Between a hot bath and the electronics head above it we want a ventilated spacer that also carries the pump. 2,000 a year; liquid up to 200 °C, with its vapour.

Datum: pump shaft axis on the deck top, x forward, mm.
- Deck opening below: 112 × 156, centred. M4 deck studs at (±53, ±68).
- Head floor: 18 above the deck, x -99 to 74, y ±89. Its press-in pillars, for 7.1 holes, go at (-62 and 57, ±46).
- Pump posts, M4 screws: (-43.5, 0) and (21.8, ±37.7).
- Shaft, 8 diameter, turning.
- Sensor and heater bushes, 17 diameter, sealed from below: (±11, 64), (4, -65), (-27, -53). Sensor line grommet for a 7.1 hole: (-27, 64).
- Fluid tubes, 9.5 diameter, rise at (0, -28) and (-48, 28). They bend at 19 radius and leave rearward, 10.5 above the deck. Both are welded in.

The head weighs about 6 kg. Hoses get tugged with 50 N.

Vapour must be stopped at the floor, and what still gets through must escape before it reaches the head. An open-topped tray does both. Its floor, 170 × 176 mm, covers the deck opening, and its 18 mm walls reach up to the head.

I fold it from 1.2 mm stainless 304, which stands the vapour and welds to the tubes. A turret punch makes the many holes in one setting.

The only free opening in the floor is the 10 mm hole round the shaft. Each side wall has 44 holes of 3.6 mm square to let vapour out. The webs between them are at least 2.8 mm, over twice the sheet, so the walls stay flat.

The tubes cross the floor within their bends. They therefore get slots of 12.4 × 9.7 mm, closed by a seal weld. In the rear wall their seats are open at the top, so a bent tube drops in from above. Held at wall and floor, it can resist a tugged hose.

The part in build123d (millimetres):

```python
"""Riser.

The constants are places in the whole bath: shaft axis at x = -115, deck top at z = 492.
The solid's own origin is the middle of the floor's underside, 12.5 mm behind the shaft axis; x forward, z up.
"""

from build123d import *

X, Y, Z = Vector(1, 0, 0), Vector(0, 1, 0), Vector(0, 0, 1)
BOTH = (-1, 1)
UP = (Align.CENTER, Align.CENTER, Align.MIN)
T = 1.2
M4_CLEAR = 4.8
DECK_Z = 492
HEAD_Z = 510
RISER_L, RISER_W, RISER_X = 170, 176, -127.5
RISER_HOLE, RISER_PITCH, RISER_HOLES_X, RISER_HOLES_Z = 3.6, (6.7, 6.4), -125.5, 502
PORT_Y = 28
PORT_Z = 502.5
FLUID_TUBE = (9.5, 0.9, 19)
PUMP_X = -115
POST_CIRCLE = 43.5
SHAFT_D = 8
HEATER_LEGS = (11, 64)
BUSH_D = 17
BRAZE_GAP = 0.1
DECK_AT = Z * DECK_Z
RISER_AT = Vector(RISER_X, 0, DECK_Z)
PUMP_AT = X * PUMP_X
OUTLET_AT, RETURN_AT = Vector(PUMP_X, -PORT_Y, PORT_Z), Vector(PUMP_X - 48, PORT_Y, PORT_Z)
FLOAT_AT, PROBE_AT = PUMP_AT + (-27, -53, HEAD_Z), PUMP_AT + (4, -65, HEAD_Z)
HEATER_ENDS = [PUMP_AT + (s * HEATER_LEGS[0], HEATER_LEGS[1], HEAD_Z) for s in BOTH]
BULB_AT = HEATER_ENDS[0] + (-7, 0, -122)
BULKHEADS = [(q, Z) for q in (*HEATER_ENDS, PROBE_AT, FLOAT_AT)]
GROMMETS = [(Vector(BULB_AT.X - 9, BULB_AT.Y, z), Z) for z in (DECK_Z, HEAD_Z)]
DECK_STUDS = [(Vector(x, 68 * s, DECK_Z - T), Z) for x in (-168, -62) for s in BOTH]
RISER_POSTS = [(Vector(x, 46 * s, DECK_Z), Z) for x in (-177, -58) for s in BOTH]
PUMP_POSTS = [(PUMP_AT + (X * -POST_CIRCLE).rotate(Axis.Z, 120 * k) + Z * DECK_Z, Z) for k in range(3)]


def places(spots, out=0):
    return [Plane(Vector(p) + way * out, z_dir=way).location for p, way in spots]


def pegs(spots, d, start, end, mode=Mode.ADD):
    with Locations(*places(spots, start)):
        Cylinder(d / 2, end - start, align=UP, mode=mode)


def holes(spots, d=M4_CLEAR, start=-3, end=3):
    pegs(spots, d, start, end, Mode.SUBTRACT)


def cutouts(at, way, size, pitch=(0, 0), count=(1, 1)):
    """A grid of square-cornered openings in a wall."""
    with Locations(Plane(at, Y if way.X else X, way)), GridLocations(*pitch, *count):
        Box(*size, 6, mode=Mode.SUBTRACT)


def flange(a, b, height, t, r, lap=0):
    """A bend and its leg on the edge a-b of a sheet that lies to the left of it."""
    edge = Vector(b) - Vector(a)
    section = Plane(Vector(a), edge.cross(Z), -edge)
    with BuildPart() as p:
        with BuildSketch(section), Locations((0, r + t)):
            Circle(r + t)
            Circle(r, mode=Mode.SUBTRACT)
            Rectangle(r + t, r + t, align=(Align.MIN, Align.MAX), mode=Mode.INTERSECT)
        extrude(amount=-edge.length)
        with BuildSketch(section.offset(lap)), Locations((r, r + t)):
            Rectangle(t, height - r - t, align=Align.MIN)
        extrude(amount=-edge.length - 2 * lap)
    return p.part


def tray(length, width, t, walls, up=Z, r=None, lap=0):
    """A folded sheet by its outside sizes; walls are the heights at its -y, +x, +y and -x edges."""
    r = r or t
    y0, x1, y1, x0 = (half - (r + t if h else 0) for half, h in zip((width / 2, length / 2) * 2, walls))
    corners = [(-x0, -y0), (x1, -y0), (x1, y1), (-x0, y1)]
    with BuildPart() as p:
        with BuildSketch():
            Polygon(*corners, align=None)
        extrude(amount=t)
        for k, h in enumerate(walls):
            if h:
                add(flange(corners[k], corners[(k + 1) % 4], h, t, r, lap))
    return Plane((0, 0, 0), Y if up.X else X, up) * p.part


def axis(way=Z, at=(0, 0, 0)):
    return [(Vector(at), way)]


with BuildPart() as p:
    add(tray(RISER_L, RISER_W, T, [HEAD_Z - DECK_Z] * 4))
    with Locations(-RISER_AT):
        for s in BOTH:
            cutouts((RISER_HOLES_X, s * RISER_W / 2, RISER_HOLES_Z), Y, (RISER_HOLE, RISER_HOLE), RISER_PITCH, (22, 2))
        for q in (OUTLET_AT, RETURN_AT):  # tube seats
            seat = Vector(RISER_X - RISER_L / 2, q.Y, PORT_Z)
            holes(axis(X, seat), FLUID_TUBE[0] + BRAZE_GAP)
            cutouts(seat + Z * 5, X, (FLUID_TUBE[0] + BRAZE_GAP, 10))
        holes(DECK_STUDS + PUMP_POSTS)
        holes(RISER_POSTS, 7.1)
        holes(axis(Z, PUMP_AT + DECK_AT), SHAFT_D + 2)
        holes(BULKHEADS, BUSH_D + 0.5, -20, 0)
        holes(GROMMETS[:1], 7.1)
    with BuildSketch(), Locations(*[(q.X - RISER_X - 2.7, q.Y) for q in (OUTLET_AT, RETURN_AT)]):
        SlotOverall(12.4, FLUID_TUBE[0] + 0.2)  # close round the tubes' bends, for a seal weld
    extrude(amount=T, mode=Mode.SUBTRACT)

result = p.part
```
